Task: close the gear side of a small helical gear case and support the gear shaft where it leaves toward a worm. All depths are from the case's outer joint face.

- Case: 75 mm bore from 6 mm down to a step at 14 mm, with a 20 degree lead-in for an O-ring from 4 to 6 mm. In front of the lead-in the bore is 77 mm wide, with an 80 mm groove whose inner wall is at 4 mm.
- Bearing: 20 x 42 x 12, from 12 to 24 mm.
- Shaft seal: 20 x 35 x 7, from 4 to 11 mm.
- Gear: its face is at 28 mm and turns at 175 rpm. Stay clear of it.
- Load: 200 N of thrust toward the worm, and a share of the gear's 560 N tooth force (20 Nm at 35.6 mm).
- The case holds oil for life and is never drained, so nothing may leak past the bore.
- Quantity: 4,000 a year.

A ring that centres a bearing, holds a seal and keeps oil in can be one round part. I make it as an **A380 die casting**, turned at the fits. 4,000 a year pays for the die, which needs no side slides.

The rim is 74.96 mm across and 10 mm long, and fits between the case's step and a circlip. It has room for an O-ring groove, centred 9 mm deep, where the case's bore has its full fit.

The bearing's seat opens toward the gear and ends in a shoulder at 12 mm. Thrust toward the worm goes from the bearing into this shoulder and on to the circlip, so no screws are needed. The seal's 35 mm bore opens the other way, so the seal can be renewed from outside. A 20 degree lead-in protects its rubber.

Between rim and bearing tube a ring-shaped pocket leaves a 4 mm web, which keeps thick metal out of the casting. The tube ends at 24 mm, 4 mm short of the gear.

CAD program (CadQuery, mm):

```python
"""Bearing carrier."""

from math import radians, tan
import cadquery as cq

STOCK, EDGE = 0.5, 0.4  # machining stock on die castings; chamfer of turned edges
PLAY = 0.04
SEAL_LEAD = 1
GROOVE_W = 2.7
GROOVE_DEEP = 1.5
BALL = {6004: (20, 42, 12), 6005: (25, 47, 12), 6010: (50, 80, 16), 6201: (12, 32, 10), 6202: (15, 35, 11), 6203: (17, 40, 12)}  # ISO 15
CARRIER_D = 75
CARRIER_FACE = 4
CARRIER_SEAT = 14
CARRIER_END = 24
GEAR_BEARINGS = (12, 43)


def revolved(points):
    """The solid of a section (r, z), turned about the Z axis."""
    return cq.Workplane("XZ").polyline(points).close().revolve(360, (0, 0), (0, 1))


def bearing_carrier_casting():
    face = CARRIER_FACE - STOCK
    casting = revolved([(16.9, face), (38.2, face), (37.9, CARRIER_SEAT + STOCK), (33, CARRIER_SEAT + STOCK), (32.6, 8), (25.5, 8), (25, CARRIER_END),
                        (20.7, CARRIER_END), (20.4, GEAR_BEARINGS[0] + STOCK), (17.2, GEAR_BEARINGS[0] + STOCK)])
    return casting.edges("%CIRCLE").filter(lambda e: abs(e.Center().z - 8) < 0.01).fillet(1)


turned_r = (CARRIER_D - PLAY) / 2
CARRIER_TURNED = [
    (0, CARRIER_END),
    (30, CARRIER_END),
    (30, CARRIER_SEAT),
    (turned_r - EDGE, CARRIER_SEAT),
    (turned_r, CARRIER_SEAT - EDGE),
    (turned_r, CARRIER_FACE + EDGE),
    (turned_r - EDGE, CARRIER_FACE),
    (0, CARRIER_FACE),
]

bearing_r, seal_r = BALL[6004][1] / 2, 35 / 2
mouth_r = seal_r + SEAL_LEAD * tan(radians(20))  # 20 degree lead-in
CARRIER_BORED = [
    (0, CARRIER_END),
    (bearing_r + EDGE, CARRIER_END),
    (bearing_r, CARRIER_END - EDGE),
    (bearing_r, GEAR_BEARINGS[0]),
    (seal_r + EDGE, GEAR_BEARINGS[0]),
    (seal_r, GEAR_BEARINGS[0] - EDGE),
    (seal_r, CARRIER_FACE + SEAL_LEAD),
    (mouth_r, CARRIER_FACE),
    (mouth_r, CARRIER_FACE - 1),
    (0, CARRIER_FACE - 1),
]

o_groove = (
    cq.Workplane("XY", origin=(0, 0, 9 - GROOVE_W / 2))
    .circle(CARRIER_D / 2)
    .circle(CARRIER_D / 2 - GROOVE_DEEP)
    .extrude(GROOVE_W)
)

carrier = (
    bearing_carrier_casting()
    .intersect(revolved(CARRIER_TURNED))
    .cut(revolved(CARRIER_BORED))
    .cut(o_groove)
)

result = carrier
```
